Design the sheet for the stator stack of a two-phase stepper motor with 1.8 degree steps. The stack is 92 mm long and is also the motor's housing. All positions are from the shaft axis.

The rotor is 35 mm across with 50 teeth, and the air gap is 0.075 mm. Eight coils stand 45 degrees apart. Each bundle is 3.9 mm thick on either side of its pole and lies between 19.95 and 24.65 mm from the axis, on 0.35 mm insulation. The wire is 0.85 mm and is laid by a needle from the bore.

Four M3 screws pass through at (±15.5, ±25.2). A 1.3 mm peg of the winding insulator enters at 26.6 mm, on a pole's axis. Outside, the stack matches end caps 56.6 mm square; M5 cap heads on a 47.14 mm square need a free way along its corners. The motor holds 3 N m.

Quantity: 5.5 million sheets a year.

At millions of sheets a progressive die is the only sensible route. I use 0.5 mm M400-50A, bonded into a stack. The bore is stamped with stock and honed through the whole stack to 35.15 mm, since stamped edges can't hold a 0.075 mm gap.

Each pole has six teeth at the rotor's 7.2 degree pitch; a seventh would run into the next pole. Poles 45 degrees apart are 6.25 pitches apart, which gives the quarter-tooth steps. The pole is 6 mm wide. Its flux splits in the yoke, which is 3.1 mm, just over half. Between neighbouring coils 1.9 mm stays free for the needle, as wide as the slot's mouth.

The sheets are stacked a quarter turn apart to even out the strip's thickness. So there are eight 3.4 mm screw holes instead of four, and four 1.4 mm peg holes. The corners are recessed 9.8 mm for the M5 heads.

CAD program (FreeCAD, mm):

```python
"""Stator lamination."""

import math
import FreeCAD as App
import Part
from FreeCAD import Vector

FRAME = 56.4
RECESS = 9.8  # corner recesses, room for the M5 heads
RECESS_R = 5
SHOULDER_R = 1
TIE_X, TIE_Y = 15.5, 25.2  # the four M3 screws through the stack
TIE_PLACES = [(sx * TIE_X, sy * TIE_Y) for sx, sy in ((1, 1), (-1, 1), (-1, -1), (1, -1))]
SHEET = 0.5
ROTOR_D = 35
AIR_GAP = 0.075  # between the ground rotor and the honed bore; fits, run-out and heat take up to 0.043 of it, and 0.062 when the magnets' pull and the side load bend the shaft
BORE_D = ROTOR_D + 2 * AIR_GAP
POLES = 8
POLE_STEP = 360 / POLES
POLE_W = 6
POLE_TEETH = 6
ROTOR_TEETH = 50
TOOTH_STEP = 360 / ROTOR_TEETH
TOOTH_GAP = 1.3
TOOTH_DEPTH = 1.1
SHOE_BACK = 19.6  # from the axis, along a pole
YOKE = 25
OCTAGON_CORE = 12.6  # the slots' backs lie on an octagon, whose corner radius is its apothem less this
SLOT_MOUTH = 1.9
SLOT_R = 0.75
STACK_HOLE = 3.4
STACK_HOLES = TIE_PLACES + [(y, x) for x, y in TIE_PLACES]
INDEX_HOLE, INDEX_AT = 1.4, 26.6  # one of four takes the rear insulator's peg
GROOVE_AT, GROOVE_W, GROOVE_DEPTH = 10, 2.4, 0.35  # two grooves in each flat

Z = Vector(0, 0, 1)


def turned(point, angle):
    """A point, or a corner with its radius, turned about the origin."""
    c, s = math.cos(math.radians(angle)), math.sin(math.radians(angle))
    return (point[0] * c - point[1] * s, point[0] * s + point[1] * c, *point[2:])


def outline(corners):
    """A polygon of (x, y, radius) corners."""
    points = [Vector(x, y, 0) for x, y, _ in corners]
    bends = []  # start, middle and end of each corner's arc
    for i, p in enumerate(points):
        radius = corners[i][2]
        if not radius:
            bends.append((p, p, p))
            continue
        back = (points[i - 1] - p).normalize()
        ahead = (points[(i + 1) % len(points)] - p).normalize()
        half = back.getAngle(ahead) / 2
        reach = radius / math.tan(half)
        inward = (back + ahead).normalize()
        bends.append((p + back * reach, p + inward * (radius / math.sin(half) - radius), p + ahead * reach))
    edges = []
    for i, (start, middle, end) in enumerate(bends):
        edges.append(Part.makeLine(bends[i - 1][2], start))
        if corners[i][2]:
            edges.append(Part.Arc(start, middle, end).toShape())
    return Part.Face(Part.Wire(edges))


def frame_corners(size, grooves=False):
    """The square with recessed corners that stack and end caps share."""
    half = size / 2
    flat = half - RECESS
    vees = [corner for at in (-GROOVE_AT, GROOVE_AT) for corner in
            ((half, at - GROOVE_W / 2, 0), (half - GROOVE_DEPTH, at, 2), (half, at + GROOVE_W / 2, 0))]
    side = (vees if grooves else []) + [(half, flat, SHOULDER_R), (flat, flat, RECESS_R), (flat, half, SHOULDER_R)]
    return [turned(corner, 90 * k) for k in range(4) for corner in side]


def slot_corners():
    """One winding slot about +x, with its mouth running into the bore."""
    half = POLE_STEP / 2
    lip = (SHOE_BACK - SLOT_MOUTH / 2 * math.sin(math.radians(half))) / math.cos(math.radians(half))
    low = [(BORE_D / 2 - 1, -SLOT_MOUTH / 2, 0), (lip, -SLOT_MOUTH / 2, 0.3),
           turned((SHOE_BACK, POLE_W / 2, SLOT_R), -half), turned((YOKE, POLE_W / 2, SLOT_R), -half)]
    return low + [(YOKE / math.cos(math.radians(half)), 0, YOKE - OCTAGON_CORE)] + [(x, -y, r) for x, y, r in low[::-1]]


def tooth_gap():
    """One round-ended gap between stator teeth, across the bore at +x."""
    r = TOOTH_GAP / 2
    inner, outer = BORE_D / 2 - TOOTH_DEPTH, BORE_D / 2 + TOOTH_DEPTH
    a, b = Vector(inner + r, -r, 0), Vector(outer - r, -r, 0)
    c, d = Vector(outer - r, r, 0), Vector(inner + r, r, 0)
    return Part.Face(Part.Wire([
        Part.makeLine(a, b),
        Part.Arc(b, Vector(outer, 0, 0), c).toShape(),
        Part.makeLine(c, d),
        Part.Arc(d, Vector(inner, 0, 0), a).toShape(),
    ]))


STATOR_GAP_ANGLES = [POLE_STEP * k + TOOTH_STEP * (g - (POLE_TEETH - 2) / 2) for k in range(POLES) for g in range(POLE_TEETH - 1)]

sheet = outline(frame_corners(FRAME, grooves=True)).extrude(Z * SHEET)
sheet = sheet.cut(Part.makeCylinder(BORE_D / 2, SHEET))

slot = outline(slot_corners()).extrude(Z * SHEET)
sheet = sheet.cut([slot.rotated(Vector(), Z, POLE_STEP * (k + 0.5)) for k in range(POLES)])

gap = tooth_gap().extrude(Z * SHEET)
sheet = sheet.cut([gap.rotated(Vector(), Z, a) for a in STATOR_GAP_ANGLES])

holes = [Part.makeCylinder(STACK_HOLE / 2, SHEET, Vector(x, y, 0)) for x, y in STACK_HOLES]
holes += [Part.makeCylinder(INDEX_HOLE / 2, SHEET, Vector(*turned((INDEX_AT, 0), 90 * k), 0)) for k in range(4)]
sheet = sheet.cut(holes)

result = sheet
Part.show(result)
```
